- Fixed tube in which one leg of a cornet's first valve slide runs. Two per instrument, 1,000 a year.
- Datum: the shoulder of the valve's elbow, 13.5 mm outside. A spigot 12.55 mm in diameter goes 8 mm into the sleeve, for soft solder.
- The slide's ferrule must stop against the sleeve's mouth, 46.5 mm from the datum.
- The leg is 12.56 mm in diameter and reaches 36.5 mm in from the mouth. It is greased, pulled by hand, and must seal.
- The two sleeves lie 18 mm apart, parallel.
- Rings of 13.55 mm bore, and stay feet curved to 13.5 mm, are soldered outside.
- Wet breath inside, hands outside.

Leg and spigot are within 0.01 mm of each other in diameter, so one bore of 12.6 mm serves both: 0.04 mm of play for the greased leg and 0.05 mm for solder. The outside is 13.5 mm to match the elbow's shoulder, the rings and the feet. That leaves a wall of 0.45 mm, enough for a tube stiffened by its neighbour through a stay.

It is drawn C260 brass tube sawn to 46.5 mm. The spigot's seat is reamed 9 mm deep before soldering. The leg's seat is reamed 37.5 mm deep afterwards, so that solder and heat can't spoil the fit. The two seats meet, so there is no step between them, and leg and spigot stay 2 mm apart. Silver plate goes on the outside only.

The part in CadQuery (millimetres):

```python
"""First sleeve, with one bore from end to end. Its mouth is at z = 0; the elbow's shoulder, the datum, is at z = -46.5.
FIRST_JOINT and FIRST_MOUTH are measured from the valve's axis."""

import cadquery as cq

TUBE_D = 13.5
SLEEVE_BORE = 12.6
FIRST_JOINT = 15.5
FIRST_MOUTH = 62

length = FIRST_MOUTH - FIRST_JOINT

# the openings from the two ends meet, so the sleeve bore runs right through
result = (
    cq.Workplane("XY")
    .workplane(offset=-length)
    .circle(TUBE_D / 2)
    .circle(SLEEVE_BORE / 2)
    .extrude(length)
)
```
